- Fills the frame of a painted vanity door and gives it the look of five upright planks.
- Two per cabinet, one for each hand of door; 4,000 a year.
- Datum: centre of the frame's opening, at the frame's back face.
- Opening 185.75 wide, 387 high; frame 17 thick.
- Groove all round the opening: 8 deep, 6.2 wide, its middle 9 in front of the datum face.
- Two hinge cups 35 across stand in the frame on one side, centred 114.4 from the datum and 160 above and below it. They break into the groove.
- Steam and splashes run down the face.

Solid planks would swell in steam and push the frame apart. MDF hardly moves, so a single 6 mm sheet can be glued in all round, where it also stiffens the frame. It measures 200.75 x 402, which puts 7.5 mm in the groove on every side. Its face then lies 5 behind the frame's.

Four V grooves, 37 apart, draw the planks. They are 2 deep and leave 4 mm of sheet. Each one rises to the surface just where the frame begins, so water isn't led into the joint.

The hinge cups would hit the sheet's edge, so two shallow arcs of 18.5 radius are cut there, 1 mm clear of the cups. They stay hidden in the groove. As they lie equally far from the middle, the panel turned end for end serves the other door.

CAD program (OpenSCAD, mm):

```openscad
// Door panel.

$fn = 96;

WIDTH = 1200;
LEG = 41;
FRONT_T = 17;
DRAWER_H = 157;
GAP = 3;
FRAME = 45;
RECESS = 5;
PANEL_T = 6;
TONGUE = 7.5;
PLANKS = 5;  // planks in a panel
VEE = 2;  // depth of the V between them
SPARE = 1;  // gap between a hinge cup and the arc cut round it
CUP_D = 35;
CUP_RIM = 6;
SIDES = [-1, 1];
IN_X = WIDTH / 2 - LEG;
FRONT_W = (2 * IN_X - 5 * GAP) / 4;
DOOR_H = 3 * DRAWER_H + 2 * GAP;
OPENING = FRONT_W - 2 * FRAME;
HINGE_RISE = DRAWER_H + GAP;  // hinges and door knobs from the middle of a door
GROOVE_Z = FRONT_T - RECESS - PANEL_T / 2;
VEES = [for (plank = [1 : PLANKS - 1]) (plank / PLANKS - 0.5) * OPENING];
eps = 0.01;

// The V grooves run out at the frame, so that they lead no water into it.
function vee_end(front_height) = front_height / 2 - FRAME - VEE;

module groove(front_height) {
    hull()
        for (s = SIDES)
            translate([0, s * vee_end(front_height), FRONT_T - RECESS - VEE])
                cylinder(h = VEE + eps, r1 = 0, r2 = VEE + eps);
}

module planked_panel(front_height) {
    difference() {
        translate([0, 0, GROOVE_Z])
            cube([OPENING + 2 * TONGUE, front_height - 2 * FRAME + 2 * TONGUE, PANEL_T], center = true);
        for (x = VEES)
            translate([x, 0, 0])
                groove(front_height);
    }
}

CUP_X = CUP_RIM + CUP_D / 2 - FRONT_W / 2;
CUP_RELIEF = CUP_D / 2 + SPARE;

// clears the hinge cups
module cup_reliefs() {
    for (s = SIDES)
        translate([CUP_X, s * HINGE_RISE, 0])
            cylinder(h = FRONT_T, r = CUP_RELIEF);
}

difference() {
    planked_panel(DOOR_H);
    cup_reliefs();
}
```
